A carriage runs along the side of a beam, and near each end of its travel something must trip its switches. That is your part; we need 80 a year.

Three inductive switches, 18 mm square, sit on the carriage 200 mm apart along the travel, their faces down. Take those faces as height zero and the beam's side as the other datum. The face centres are 48.5 mm out from the beam, and the carriage plate is at 57.5 mm. The switches sense steel within 5 mm.

An outer switch must trip first and the middle one 200 mm later. Both must stay tripped for another 35 mm, until the end stop is solid. The trip point needs a few millimetres of adjustment.

The beam has two M5 threads, 200 mm apart along it, at height +41 mm. Bearing blocks sweep past below -13 mm and above +87 mm. Expect fine wood dust.

The switches need a steel flag under their faces and the beam offers a vertical wall, so the part is a simple angle. It is laser-cut from 3 mm S235, folded once, tumbled and zinc plated.

The flag stands out 55 mm. It passes the switches' centres by 6.5 mm and stays 2.5 mm short of the carriage plate. It lies 3 mm below the faces, inside their 5 mm range, and its underside clears the lower blocks by 7 mm.

Both switches must stay covered over 200 + 35 = 235 mm. The flag is 270 mm long, which leaves 35 mm.

The other flange is 62 mm high and lies flat on the beam. Its two slots are 5.5 mm wide, with 10 mm between their end centres, so the trip point can be moved 5 mm either way.

The model, in CadQuery:

```python
"""Switch dog, drawn lying on its beam flange: z = 0 is the beam's side and z runs out from it; -y is up, and the heel (y = 0) sits 6.04 mm below the switches' faces."""

import cadquery as cq

BOTH = (-1, 1)
sheet_t = 3.04
slow_zone = 200
dog_len = slow_zone + 70
dog_slot = 10
dog_slot_x = 100
dog_size = (dog_len, 62, 55)
dog_hole = 47
CLEAR = {4: 4.5, 5: 5.5, 6: 6.6, 8: 9, 10: 11, 12: 13.5}


def angle(length, base, leg, t):
    """Sheet folded to an L along x: its heel is the x axis, the base runs to -y and the leg up."""
    return (
        cq.Workplane("YZ")
        .moveTo(-base, 0)
        .lineTo(-2 * t, 0)
        .tangentArcPoint((0, 2 * t), relative=False)
        .lineTo(0, leg)
        .lineTo(-t, leg)
        .lineTo(-t, 2 * t)
        .tangentArcPoint((-2 * t, t), relative=False)
        .lineTo(-base, t)
        .close()
        .extrude(length / 2, both=True)
    )


def dog_slots(from_heel):
    """They let the point be set at which a dog trips its switches."""
    return (
        cq.Workplane("XY")
        .pushPoints([(s * dog_slot_x, -from_heel) for s in BOTH])
        .slot2D(dog_slot + CLEAR[5], CLEAR[5])
    )


def make_switch_dog():
    return angle(*dog_size, sheet_t).cut(dog_slots(dog_hole).extrude(sheet_t))


result = make_switch_dog()
```
